Everything on a 16.2 kg robotic mower hangs on this frame. In mm from the ground under the drive axle (x rear, y right, z up), it holds two 12 mm hub-motor axles, flats 10 apart, at x 0, z 98, |y| 61–100, each bringing 8 N m and 160 N; 10 mm caster bushes at (-374,±88), z 103 and 138; a cutter module under z 183, 235 wide, x -84 to -259, its lift motor above; a 94 × 140 board at z 121, centred on x -13; and a battery, 84.5 × 105.5 × 43, entering from below to z 59. A lid with a 3.8 mm seal closes it at z 138 (IP66). Covers fasten at (-180,146,172), (-180,-146,202), (-268,±147,164), (-402,±72,160), (-121,±150,151), (-105,±146,164), (55,±78,170), (-300,±148,127.5), (-394,±113,127.5), (53,±55,124), (35,±94,124); bumper mounts at (-158,±147,138), (-340,±133,138). Through the box's floor go the battery's socket at (-44,0), M16 motor sockets at (-52,±67.5) and the charging contacts' insulated screws at (29,±64.5) and (29,±73.5). Hall sensors for bumper and casters are screwed on at (-378,±15,141), (-374,±76.5,156) and (-374,±99.5,156). A hatch with a gasket closes the battery's bay at z 54, with screws at (33.9,±35) and (-65.9,±35). 20,000 yearly.

Axles, casters and cutter must keep their places to each other under wheel loads, so one piece carries them all. At 20,000 a year that is a die casting in A380, powder-coated against wet grass.

A 4 mm plate at z 134 to 138 ties everything together, with its edge ahead of the wheels turned down to z 128 and ribs toward the casters. Two lid screws sit at (-345,±56.5), just ahead of the cross rib at x -336, with 3.6 mm between head and rib. At x -340 their 6.6 mm heads would run 1.4 mm into the rib and couldn't seat, so the lid's seal wouldn't be pressed there. The lid's designer is asked to move its two screw bosses from x -340 to x -345 as well. The board's box sinks to z 104 with a 3 mm floor. The battery bay opens downward below it. The cutter's well rises to z 189, with an opening in its roof for the lift motor.

Each axle enters a slot from below, and the slot's sides take the flats. The seat's face stops 0.3 mm short of the axle's underside, so a clamp bar pulls the axle home. Its four M4 threads sit in bosses that also back the slot's thin cheeks.

The upper covers' screws sit in hollow pillars, which keeps the walls even. All shapes draw up or down, so the die needs no slides. The caster bores are cored small, then drilled and reamed.

CAD program (FreeCAD, mm):

```python
"""Chassis tub."""

import math
import FreeCAD as App
import Part
from FreeCAD import Vector

WALL, THIN = 3.0, 2.5
DRAFT = math.tan(math.radians(1))
CLEAR = 3.9
BOSS = 7.4
SMALL_BOSS = 6.2
CAST_PILOT = 3.1
CAST_SMALL_PILOT = 2.6
NOSE = [(-351, 173, 205), (-424.5, 125.4, 56), (-446.6, 0, 560)]
SHELL_POSTS = [(-180, 146, 172), (-180, -146, 202), (-268, 147, 164), (-268, -147, 164), (-402, 72, 160), (-402, -72, 160)]
BUFFERS = [(-158, 147), (-340, 133)]
BUFFER_D = 15
BUMP_X = -378
BAND_Z = 124.5
BAND_SCREWS = [(-300, 148), (-394, 113)]
SEAM_Z = 174
HOOD_POST = (55, 78, 170)
COVER_SCREWS = [(53, 55), (35, 94)]
COVER_TAB_Z = 124
ARCH_WALL = [(6.5, 106.6), (-38.8, 106.6), (-52.6, 134)]  # closes the wheel arch under the hood
TRIM_POSTS = [(-121, 150, 151), (-105, 146, 164)]
WHEEL_R = 98
AXLE_D, AXLE_FLATS, CLAMP_GAP, CLAMP_Y, CLAMP_SCREWS = 12, 10, 0.3, (61, 100), [(x, y) for x in (-11.5, 11.5) for y in (66.5, 94.5)]
CLAMP_TAP = (11.5, 14)
PLATE_Z, PLATE_TOP, FLOOR_Z, BAY_Z, RIM_Z, ROOF_Z = 134, 138, 104, 56, 128, 189
PLATE_REAR, PLATE_IN = [(64, 101, 24), (7, 101, 0), (7, 107, 0), (-39, 107, 10), (-55, 139, 6), (-94, 139, 3), (-96, 158, 4)], 15
BOX = [(41, 85, 14), (-70.5, 85, 10)]
BAY = [(30.5, 57, 8), (-62.5, 57, 8)]
WELL, WELL_Z = [(-82, 119, 4), (-261, 119, 16)], 185
WELL_HATCH = [(-111, -22, 8), (-111, 72, 8), (-215, 72, 8), (-215, -22, 8)]
LID = [(44, 88, 18), (-55, 88, 10), (-72, 132, 18), (-276, 132, 26), (-318, 48, 14), (-396, 48, 19)]
LID_Z = 144
LID_SCREWS = [(52.5, 34), (23, 96.5), (-28, 96.5), (-56, 116), (-139, 140.5), (-225, 140.5), (-301, 101), (-345, 56.5), (-404.5, 24)]  # the heads at x = -345 clear the cross rib
LEAD_SOCKET = (16, 16.3, 20)
WHEEL_SOCKET, BATTERY_HOLE = (-52, 67.5), (-44, 0)
HATCH_SCREWS = [(33.9, 35), (-65.9, 35)]
CONTACT_Y = 69
CONTACT_SCREW = (29, 4.5)
INSULATOR = (1.5, 5.5)
MAIN_AT = (-13, 0, 121)
MAIN_HOLES = [(x, y) for x in (-42, 42) for y in (-50, 50)]
HALL_POSTS = 15
HALL_Z = 156
BUMP_Z = 141
SWITCH_HOLES = 11.5
CASTER_AT = (-374, 88)
TOWER_Z = 103
BUSH = (10, 15, 5.5)
BRACKET_Z = 183
BRACKET_SCREWS = [(-138, -36), (-198, -46), (-152, 86), (-212, 86), (-152, -86)]


def both(half):
    """A whole outline from its half at y >= 0."""
    return [*half, *((x, -y, r) for x, y, r in reversed(half) if y)]


def pairs(points):
    """Each place, and its twin on the left side."""
    return [(p[0], side * p[1], *p[2:]) for p in points for side in (1, -1)]


def oblong(length, width, radius=0, at=(0, 0)):
    return [(at[0] + i * length / 2, at[1] + j * width / 2, radius) for i, j in ((1, -1), (1, 1), (-1, 1), (-1, -1))]


def nose(rear):
    """The nose's outline, closed square at x = rear."""
    return both([(rear, NOSE[0][1], 0), *NOSE])


def moved(corners, inset):
    """An anticlockwise outline with every side moved inward."""
    points, out = [Vector(x, y, 0) for x, y, _ in corners], []
    for k, (_, _, r) in enumerate(corners):
        a, b = (points[k] - points[k - 1]).normalize(), (points[(k + 1) % len(points)] - points[k]).normalize()
        p = points[k] + Vector(-a.y - b.y, a.x + b.x, 0) * (inset / (1 + a.dot(b)))
        out.append((p.x, p.y, r and max(r - math.copysign(1, a.cross(b).z) * inset, 0.4)))
    return out


def contour(corners, z=0.0, inset=0.0):
    """The wire of an outline at height z with its corners rounded."""
    corners = moved(corners, inset)
    points, arcs, edges = [Vector(x, y, z) for x, y, _ in corners], [], []
    for k, (_, _, r) in enumerate(corners):
        p = points[k]
        a, b = (p - points[k - 1]).normalize(), (points[(k + 1) % len(points)] - p).normalize()
        half = a.getAngle(b) / 2
        if r:
            arcs.append((p - a * (r * math.tan(half)), p + (b - a).normalize() * (r * (1 / math.cos(half) - 1)), p + b * (r * math.tan(half))))
        else:
            arcs.append((p, None, p))
    for k, (start, middle, end) in enumerate(arcs):
        edges.append(Part.LineSegment(arcs[k - 1][2], start).toShape())
        if middle is not None:
            edges.append(Part.Arc(start, middle, end).toShape())
    return Part.Wire(edges)


def stack(corners, *levels):
    """The drafted solid through an outline's sections, one at each (height, inset)."""
    return Part.makeLoft([contour(corners, z, inset) for z, inset in levels], True, True)


def slab(profile, y0=-200, y1=200):
    """A side profile (x, z) drawn across from y0 to y1."""
    points = [Vector(x, y0, z) for x, z in profile]
    return Part.Face(Part.makePolygon(points + points[:1])).extrude(Vector(0, y1 - y0, 0))


def peg(at, tip, root, d, draft=DRAFT / 2):
    """A round boss or core pin, d across at its tip, that widens toward its root."""
    height = abs(root - tip)
    wide = d / 2 + height * draft
    if root > tip:
        return Part.makeCone(d / 2, wide, height, Vector(at[0], at[1], tip))
    return Part.makeCone(wide, d / 2, height, Vector(at[0], at[1], root))


def bore(at, z0, z1, d):
    return Part.makeCylinder(d / 2, z1 - z0, Vector(at[0], at[1], z0))


def pilot(at, mouth, end, d):
    """The cored hole in which a screw forms its thread."""
    return peg(at, end, mouth, d - 0.1)


def web(a, b, tip, root, t, draft=0.55 * DRAFT):
    """A drafted rib from a to b, t thick at its root."""
    a, b = Vector(a[0], a[1], 0), Vector(b[0], b[1], 0)
    way = b - a
    rib = stack(oblong(way.Length, t), (root, 0), (tip, abs(root - tip) * draft))
    turn = App.Rotation(Vector(0, 0, 1), math.degrees(math.atan2(way.y, way.x)))
    return rib.transformed(App.Placement((a + b) * 0.5, turn).toMatrix())


def bent(path, t, r):
    """The outline of a strip, t thick, on the left of a path, bent to an inner radius r."""
    points = [Vector(x, y, 0) for x, y in path]
    ways = [(b - a).normalize() for a, b in zip(points, points[1:])]
    near, far = [], []
    for p, a, b in zip(points, [ways[0], *ways], [*ways, ways[-1]]):
        turn = a.cross(b).z
        q = p + Vector(-a.y - b.y, a.x + b.x, 0) * (t / (1 + a.dot(b)))
        near.append((p.x, p.y, 0 if abs(turn) < 1e-9 else r + t * (turn > 0)))
        far.append((q.x, q.y, 0 if abs(turn) < 1e-9 else r + t * (turn < 0)))
    return near + far[::-1]


def tapped_hole(d, drill, thread, depth):
    """A blind tapped hole from z = 0 upward, which ends in the drill's point."""
    return Part.makeCylinder(d / 2, thread).fuse([
        Part.makeCylinder(drill / 2, depth - thread, Vector(0, 0, thread)),
        Part.makeCone(drill / 2, 0, 0.3 * drill, Vector(0, 0, depth))])


def tower(at, top, root):
    """A hollow pillar in which a screw sits, and the room that is cored out of it."""
    return peg(at, top, root, 12.4, 1.5 * DRAFT), peg(at, top - WALL, root - 1, 7.6, 1.5 * DRAFT)


def plate_plan():
    return both([*PLATE_REAR, *moved(nose(-60), PLATE_IN)[1:4]])


HALL_SCREWS = [(BUMP_X, y, BUMP_Z) for y in (HALL_POSTS, -HALL_POSTS)]
CASTER_SCREWS = [(x, y + dy, HALL_Z) for x, y in pairs([CASTER_AT]) for dy in (SWITCH_HOLES, -SWITCH_HOLES)]
SEAT_Z = WHEEL_R - AXLE_D / 2 + CLAMP_GAP
MAIN_SCREWS = [(MAIN_AT[0] + x, y) for x, y in MAIN_HOLES]
CONTACT_SCREWS = pairs([(CONTACT_SCREW[0], CONTACT_Y + dy) for dy in (-CONTACT_SCREW[1], CONTACT_SCREW[1])])
TOWERS = [*SHELL_POSTS, *pairs(TRIM_POSTS), *pairs([HOOD_POST])]
CORED_HOLES = [*[(p, p[2], CLEAR) for p in TOWERS], *[(p, PLATE_TOP, CLEAR + 0.5) for p in pairs(LID_SCREWS)], *[(p, PLATE_TOP + THIN, 4.4) for p in pairs(BUFFERS)],  # place, upper end and size there
               (BATTERY_HOLE, FLOOR_Z + WALL, 18), *[(p, FLOOR_Z + WALL, LEAD_SOCKET[1]) for p in pairs([WHEEL_SOCKET])], *[(p, FLOOR_Z + WALL, INSULATOR[1]) for p in CONTACT_SCREWS]]


def axle_seat(side):
    """The block on a hub motor's axle, and its slot for the 12 mm axle with 10 mm flats."""
    middle, length = (0, side * sum(CLAMP_Y) / 2), CLAMP_Y[1] - CLAMP_Y[0]
    block = stack(oblong(16.4, length, 0, middle), (SEAT_Z, 0.2), (FLOOR_Z, 0.05))
    upper = stack(oblong(16.4, length, 0, middle), (FLOOR_Z, 0.05), (PLATE_Z + 1, -0.4))
    bosses = [peg((x, side * y), SEAT_Z, PLATE_Z + 1, 8.6, 0.8 * DRAFT) for x, y in CLAMP_SCREWS]
    seat = Part.makeCylinder(AXLE_D / 2, length + 2, Vector(0, side * (CLAMP_Y[0] - 1), WHEEL_R), Vector(0, side, 0))
    seat = seat.fuse(stack(oblong(14, length + 2, 0, middle), (SEAT_Z - 1, 0), (WHEEL_R, 0))).removeSplitter()
    slot = seat.common(stack(oblong(AXLE_FLATS + 0.1, length + 4, 0, middle), (SEAT_Z - 1, -0.25), (FLOOR_Z + 1, 0.08)))
    core = stack(oblong(9, 10, 2, (0, side * (CLAMP_Y[1] - 9))), (WHEEL_R, 0), (PLATE_Z, 0.9))
    return block.fuse([upper, *bosses]).cut(slot).cut(core)


floor, casters, (front, side) = FLOOR_Z + WALL, pairs([CASTER_AT]), CASTER_AT
towers = [tower(p, p[2], PLATE_Z + 0.5) for p in TOWERS]
grid = [((-336, -112), (-336, 112)), *[((-336, y), (-408, y)) for y in (-side, -42, 42, side)], *[((front, 42 * s), (front, 112 * s)) for s in (1, -1)]]  # clear of the skids and of the bump magnet's arm
low = [((-282, -150), (-282, 150)), *[((-98, y), (-282, y)) for y in (-130, 130)], *[((-282, y), (-336, y)) for y in (-side, -42, 42, side)]]
ribs = [*[web(a, b, TOWER_Z + 1, PLATE_Z + 1, 4.2, draft=1.5 * DRAFT) for a, b in grid], *[web(a, b, PLATE_Z - 9, PLATE_Z + 1, WALL, draft=2 * DRAFT) for a, b in low]]
arch = stack(bent(ARCH_WALL, 3.6, 8), (PLATE_TOP - 1, 0), (SEAM_Z - 0.6, 0.8))
# the guard behind the blades and on their right
guard = stack(both(WELL), (BAY_Z, -4.6), (PLATE_Z + 1, -6)).cut(stack(both(WELL), (BAY_Z - 1, -2.5), (PLATE_Z + 2, -0.9)))
guard = guard.common(stack([(-60, -112, 0), (-60, 130, 0), (-244, 130, 0), (-244, 100, 0), (-90, 100, 0), (-90, -112, 0)], (BAY_Z, 1), (PLATE_Z + 1, -0.5)))

tub = stack(plate_plan(), (RIM_Z, 0.2), (PLATE_TOP, 0))
tub = tub.cut([stack(plate_plan(), (RIM_Z - 1, WALL - 0.1), (PLATE_Z, WALL + 0.1)), slab([(-99, 120), (80, 120), (80, PLATE_Z), (-92, PLATE_Z)])])
# electronics box, battery bay, cutter well and the seal's groove
tub = tub.fuse(stack(both(BOX), (FLOOR_Z, 0.6), (PLATE_Z + 1, 0)))
tub = tub.fuse(stack(both(BAY), (BAY_Z, 0.6), (FLOOR_Z + 1, 0)).cut(stack(both(BAY), (BAY_Z - 1, 2.7), (FLOOR_Z + 2, 3.9))))
tub = tub.fuse(stack(both(WELL), (PLATE_Z + 1, -WALL - 0.9), (ROOF_Z - 4, -WALL - 0.1), (ROOF_Z, 0.5)))
groove = stack(both(LID), (PLATE_TOP, -1), (LID_Z, -1.12)).cut(stack(both(LID), (PLATE_TOP - 1, 4), (LID_Z + 1, 4.12)))
tub = tub.fuse(stack(both(LID), (PLATE_TOP - 1, -3), (LID_Z - 0.5, -2.85)).cut([stack(both(LID), (PLATE_TOP - 2, 6), (LID_Z, 5.85)), groove]))
tub = tub.fuse([guard, arch, arch.mirror(Vector(0, 0, 0), Vector(0, 1, 0)), axle_seat(1), axle_seat(-1)])
tub = tub.cut([stack(both(BOX), (floor, WALL + 0.9), (PLATE_TOP + 1, WALL + 0.05)), stack(both(WELL), (PLATE_Z - 1, -1), (WELL_Z - 2.5, 0), (WELL_Z, 2.2))])
# ribs, towers and bosses
tub = tub.fuse([*ribs, *[solid for solid, _ in towers], *[peg(p, TOWER_Z, PLATE_Z + 1, 16.2) for p in casters], *[peg(p, PLATE_TOP + THIN, PLATE_TOP - 1, BUFFER_D + 5, 0.1) for p in pairs(BUFFERS)]])
tub = tub.fuse([
    *[peg(p, BAND_Z + WALL, PLATE_Z + 1, BOSS) for p in pairs(BAND_SCREWS)], *[peg(p, PLATE_TOP + 2.5, PLATE_TOP - 1, BOSS) for p in pairs(BAND_SCREWS)],
    *[peg(p, COVER_TAB_Z, PLATE_Z + 1, BOSS) for p in pairs(COVER_SCREWS)], *[peg(p, BAY_Z - 2, FLOOR_Z + 1, BOSS + 0.4) for p in pairs(HATCH_SCREWS)],
    *[web((x, y), (x - math.copysign(5.4, x), y), BAY_Z + 0.5, FLOOR_Z + 0.5, 6.6) for x, y in pairs(HATCH_SCREWS)],
    *[peg(p, FLOOR_Z + 7, floor - 1, BOSS) for p in pairs(CLAMP_SCREWS[::2])], *[peg(p, MAIN_AT[2], floor - 1, SMALL_BOSS) for p in MAIN_SCREWS],
    *[peg(p, p[2], PLATE_TOP - 1, SMALL_BOSS) for p in HALL_SCREWS + CASTER_SCREWS], *[peg(p, PLATE_Z - 3.5, PLATE_Z + 1, SMALL_BOSS) for p in HALL_SCREWS],
    *[peg(p, BRACKET_Z + 12.5, ROOF_Z - 1, BOSS) for p in BRACKET_SCREWS], *[peg(p, BRACKET_Z, WELL_Z + 1, BOSS) for p in BRACKET_SCREWS]])
# openings and holes
tub = tub.cut([
    stack(WELL_HATCH, (WELL_Z - 1, 0), (ROOF_Z + 1, 0.1)), *[room for _, room in towers],
    *[peg(p, PLATE_TOP, PLATE_Z - 1, BUFFER_D + 1, 0.2) for p in pairs(BUFFERS)], *[bore(p, TOWER_Z, PLATE_TOP, BUSH[0]) for p in casters]])
tub = tub.cut([
    *[peg(p, z, z - (PLATE_TOP - PLATE_Z), d, 1.5 * DRAFT) for p, z, d in CORED_HOLES], *[pilot(p, BAND_Z + WALL, PLATE_TOP + 0.3, CAST_PILOT) for p in pairs(BAND_SCREWS)],
    *[pilot(p, COVER_TAB_Z, COVER_TAB_Z + 10.8, CAST_PILOT) for p in pairs(COVER_SCREWS)], *[pilot(p, BAY_Z - 2, BAY_Z + 9, CAST_PILOT) for p in pairs(HATCH_SCREWS)],
    *[tapped_hole(4, 3.3, *CLAMP_TAP).translated(Vector(x, y, SEAT_Z)) for x, y in pairs(CLAMP_SCREWS)], *[pilot(p, BRACKET_Z, BRACKET_Z + 10.6, CAST_PILOT) for p in BRACKET_SCREWS],
    *[pilot(p, MAIN_AT[2], MAIN_AT[2] - 8.6, CAST_SMALL_PILOT) for p in MAIN_SCREWS], *[pilot(p, p[2], p[2] - 8.6, CAST_SMALL_PILOT) for p in HALL_SCREWS + CASTER_SCREWS]])

result = tub.removeSplitter()
Part.show(result)
```
